Fitters with oily hands squeeze the steel handle of a tie tool hundreds of times a day, with up to 300 N, and this piece makes that bearable. It covers a bar 106 mm long, 12 mm wide and 7 mm deep in the direction of the squeeze, which narrows by 0.5° on each side and has a round end. Both 7 mm sides carry a flute 2.8 mm wide, up to 4 mm deep and 92 mm long, starting 8 mm from the root, where the handle widens to 16 mm. It must neither turn nor creep off; 3,000 a year.

The bare bar is too narrow for the fingers. Over an 80 mm hand, 300 N on 12 mm gives 0.31 MPa. A sleeve 20 mm wide brings that down to 0.19 MPa, and 4.5 mm corner radii take away the edges. In the direction of the squeeze it is 12.5 mm deep, which leaves 2.75 mm of soft material over the steel at the root.

A separate sleeve pushed over a tapering bar could creep off with oil under it. I mould it in TPE directly on the finished handle, which stands in the mould as an insert. The material fills both flutes, and these keep it from sliding or turning.

The sleeve is 110.5 mm long, so it closes over the bar's end. Its last 10 mm taper almost to a point, without a hard rim in the palm.

The part in CadQuery (millimetres):

```python
"""Sleeve. Formed on the handle, whose flutes key it."""

import cadquery as cq

BAR_SIZE, BAR_LENGTH, SLEEVE_SIZE, SLEEVE_LENGTH = (12, 7), 106, (20, 12.5), 110.5


def rounded_rect(width, height, radius):
    return cq.Sketch().rect(width, height).vertices().fillet(radius)


def bar():
    """The handle's tapered and fluted bar, along x"""
    width, height = BAR_SIZE
    part = (
        cq.Workplane("YZ")
        .placeSketch(rounded_rect(height, width, 1.5))
        .extrude(BAR_LENGTH, taper=0.5)
    )
    rounded_end = (
        cq.Workplane("XZ")
        .slot2D(2 * BAR_LENGTH, width + 0.4)
        .extrude(height, both=True)
    )
    part = part.intersect(rounded_end)
    for side in (1, -1):
        flute = (
            cq.Workplane("XY", origin=(BAR_LENGTH / 2 + 1, 0, side * 2))
            .slot2D(BAR_LENGTH - 14, 2.8)
            .extrude(side * width)
        )
        part = part.cut(flute)
    return part


def sleeve_skin():
    width, height = SLEEVE_SIZE
    sections = []
    for short, size in ((10, 1), (6.5, 0.93), (3, 0.62), (0, 0.14)):
        outline = (
            cq.Workplane("YZ", origin=(SLEEVE_LENGTH - short, 0, 0))
            .rect(height * size, width * size)
            .val()
        )
        sections.append(outline.fillet2D(4.5 * size, outline.Vertices()))
    tip = cq.Workplane(obj=cq.Solid.makeLoft(sections))
    body = (
        cq.Workplane("YZ")
        .placeSketch(rounded_rect(height, width, 4.5))
        .extrude(SLEEVE_LENGTH - 10)
    )
    return tip.union(body)


result = sleeve_skin().cut(bar())
```
